The drum of a hand-cranked cable reel is driven through a gear on its end disc. Please design that gear, 100 a year.

Datum is the disc's outer face. The drum's hub stands out of it as a spigot 45.94 mm across and 8 mm long. Four M4 x 20 screws come through hub and disc from inside, on a 58 mm circle, and reach 7.2 mm past the disc. The pinion has 60 teeth of module 1 and 20 degrees. It lies 66 mm from the drum's axis and covers 1 to 13 mm from the disc. The reel's side plate is 15.2 mm away.

In the worst case the crew cranks against 500 N of cable pull at a radius of 162 mm. The gear is open to rain and splashed mud.

A centre distance of 66 mm with a 60-tooth pinion leaves 72 teeth. The question is what they are made of.

The cable gives 500 x 0.162 = 81 N m, which is 2,250 N at the 36 mm pitch radius. The gear is 12 mm wide and shares 11 mm with the pinion, so a tooth bends with 2,250 / (11 x 1 x 0.43) = 475 MPa. Brass, which would shrug off the rain, yields near 300. Quenched and tempered 42CrMo4 reaches about 900. Yellow zinc keeps the rust off all but the working flanks, where the pinion soon rubs it through; these are kept greased.

The blank is turned, hobbed and tapped before hardening, but its bore is finished after it and before plating: quenching can move the bore by more than its 0.06 mm of play on the spigot. A 46 mm bore centres it on the hub's spigot. The M4 threads go right through, and lie 3.7 mm inside the tooth roots and 4 mm outside the bore. At 12 mm wide it stands 3 mm clear of the side plate.

The part in build123d (millimetres):

```python
"""Drum gear. Quenched and tempered, as is the pinion: 500 N on the full coil bends a tooth with 480 MPa."""

from math import acos, cos, pi, radians, sin, tan
from build123d import *

REEL_SPIGOT = 46
REEL_PCD = 58
GEAR_MODULE = 1
GEAR_TEETH = 72
GEAR_W = 12
BACKLASH = 0.1


def at(x, y, z, up=(0, 0, 1), across=None):
    """A place whose z points along up."""
    return Location(Plane((x, y, z), x_dir=across, z_dir=up))


def circle_of(count, d, start=0.0):
    return [(d / 2 * cos(radians(start + 360 * k / count)), d / 2 * sin(radians(start + 360 * k / count))) for k in range(count)]


def on_top(points, z):
    return [at(x, y, z) for x, y in points]


def outline(points):
    """A face from its corners (x, y); a third number rounds the corner, or chamfers it if negative."""
    edges, ends = [], []
    for k, p in enumerate(points):
        here, size = Vector(*p[:2]), p[2] if len(p) > 2 else 0
        a, b = ((Vector(*q[:2]) - here).normalized() for q in (points[k - 1], points[(k + 1) % len(points)]))
        half = radians(a.get_angle(b)) / 2
        back = size / tan(half) if size > 0 else -size
        ends.append((here + a * back, here + b * back))
        if size > 0:
            edges.append(Edge.make_three_point_arc(ends[-1][0], here + (a + b).normalized() * (size / sin(half) - size), ends[-1][1]))
        elif size < 0:
            edges.append(Edge.make_line(*ends[-1]))
    edges += [Edge.make_line(p[1], q[0]) for p, q in zip(ends, ends[1:] + ends[:1]) if (p[1] - q[0]).length > 1e-6]
    face = Face(Wire(edges))
    return face if face.normal_at().Z > 0 else -face


def half_section(points):
    """The section (radius, z) of a round piece, to revolve about z."""
    return Plane.XZ * outline(points)


def gear_outline(teeth):
    """Involute teeth of 20 degrees, the first on +x."""
    pitch_r = GEAR_MODULE * teeth / 2
    base_r = pitch_r * cos(radians(20))
    involute = lambda r: tan(acos(base_r / r)) - acos(base_r / r)
    half = lambda r: (pi * GEAR_MODULE / 2 - BACKLASH) / (2 * pitch_r) + involute(pitch_r) - involute(r)
    radii, edges = (pitch_r - 1.25 * GEAR_MODULE, pitch_r, pitch_r + GEAR_MODULE), []
    point = lambda k, s, r: Vector(r * cos(2 * pi * k / teeth + s * half(r)), r * sin(2 * pi * k / teeth + s * half(r)))
    for k in range(teeth):
        edges += [Edge.make_three_point_arc(*(point(k, s, r) for r in radii)) for s in (-1, 1)]
        edges += [Edge.make_line(point(k, -1, radii[2]), point(k, 1, radii[2])), Edge.make_line(point(k, 1, radii[0]), point(k + 1, -1, radii[0]))]
    return Face(Wire(edges))


def hole(places, steps):
    """Cuts a hole whose wall is given as (radius, z) from the mouth down."""
    tool = Solid.revolve(half_section([(0, 1), (steps[0][0], 1), *steps[1:], *([(0, steps[-1][1])] if steps[-1][0] else [])]), 360, Axis.Z)
    with Locations(*places):
        add(tool, mode=Mode.SUBTRACT)


def drilled(places, d, depth):
    hole(places, [(d / 2, 0), (d / 2, -depth)])


with BuildPart() as gear:
    extrude(gear_outline(GEAR_TEETH), GEAR_W, dir=(0, 0, 1))
    drilled([at(0, 0, GEAR_W)], REEL_SPIGOT, GEAR_W)
    drilled(on_top(circle_of(4, REEL_PCD), GEAR_W), 4, GEAR_W)

result = gear.part
```
